- Pressure chamber of a small piston pump for water; 800 a year.
- Pressure: 0 to 350 bar at every stroke.
- Datum: rear mounting face and piston axis.
- The housing behind is 40 mm across, with a 20 mm pilot standing 2 mm proud. Two M4 × 50 cap screws at 14 mm radius, at 135° and 315°, bear 23 mm ahead of the datum.
- Piston 3.175 mm; its tip travels from 10.8 to 15.2 mm.
- The piston seal, 6.4 mm outside and 4 mm long, sits directly in front of the pilot.
- Inlet check valve from below, outlet from above, on one line 14 mm ahead of the datum. Each has an M8 × 1 thread and seals with its nose on a 118° cone, 14 mm deep from a 40 mm cylinder.
- No metal may touch the water; we can't make parts in PEEK.

PPS with 40 % glass is stiff, resists water and can be machined here. The head is turned from rod, 40 mm across and 26 mm long, so pilot recess, seal bore and chamber are cut on one axis.

The chamber is 3.6 mm, leaving 0.2 mm round the piston to keep dead volume low. Its full bore runs to 17 mm, 1.8 mm beyond the piston's last position. The valve ports end in drill cones, which are the sealing seats, and 1.5 mm passages lead on to the chamber.

At the seal bore the hoop stress is about 35 × (40² + 6.4²) / (40² − 6.4²) = 37 MPa. It rises beside the screw holes and where the passages cross the chamber, and it comes and goes at every stroke. So strength and creep must be proved by a pressure test, and fatigue by pulsing a head between 0 and 350 bar for as many strokes as it is to last. Pressure lifts the head with 32.2 × 35 = 1,130 N, or 565 N a screw. The screw heads sit in 3 mm deep counterbores.

The model, in CadQuery:

```python
"""Primary head. Takes the inlet check valve below and the outlet one above, whose PEEK noses seal on its seats.

z runs forward along the piston axis, with the rear mounting face at z = 14; y points up.
"""

import cadquery as cq

M4_CLEAR = 4.5

HEAD_D = 40
SEAL_D = 6.4
SEAL_L = 4
WASH_L = 14
PILOT_D = 20
HEAD_L, HEAD_BOLT_R, BOLT_SEAT = 26, 14, 23
CHECK_THREAD = 8
CHECK_DEPTH = 14
CHECK_Z = WASH_L + 14


def head_profile(length):
    """The (diameter, z) points of the turned head."""
    z0, z1 = WASH_L, WASH_L + length
    return [(PILOT_D + 1, z0), (HEAD_D - 1, z0), (HEAD_D, z0 + 0.5), (HEAD_D, z1 - 1.5), (HEAD_D - 3, z1), (0, z1), (0, z0 + 18.1), (3.6, z0 + 17), (3.6, z0 + 2 + SEAL_L),
            (SEAL_D, z0 + 2 + SEAL_L), (SEAL_D, z0 + 2), (PILOT_D, z0 + 2), (PILOT_D, z0 + 0.5)]


def head_blank(length):
    return (
        cq.Workplane("XZ")
        .polyline([(d / 2, z) for d, z in head_profile(length)])
        .close()
        .revolve(360, (0, 0), (0, 1))
        .copyWorkplane(cq.Workplane("XY", origin=(0, 0, WASH_L + length)))
        .polarArray(HEAD_BOLT_R, 135, 360, 2)
        .cboreHole(M4_CLEAR, 7.5, length - BOLT_SEAT)
    )


# A blind hole that ends in the drill's point.
bottom = HEAD_D / 2 - CHECK_DEPTH
check_port = (
    cq.Workplane("YZ", origin=(0, 0, CHECK_Z))
    .polyline([
        (HEAD_D / 2, 0),
        (HEAD_D / 2, CHECK_THREAD / 2),
        (bottom, CHECK_THREAD / 2),
        (bottom - 0.3 * CHECK_THREAD, 0),
    ])
    .close()
    .revolve(360, (0, 0), (1, 0))
)
passage = cq.Workplane("XZ", origin=(0, 0, CHECK_Z)).circle(1.5 / 2).extrude(HEAD_D / 2, both=True)

result = (
    head_blank(HEAD_L)
    .cut(check_port)
    .cut(check_port.mirror("XZ"))
    .cut(passage)
)
```
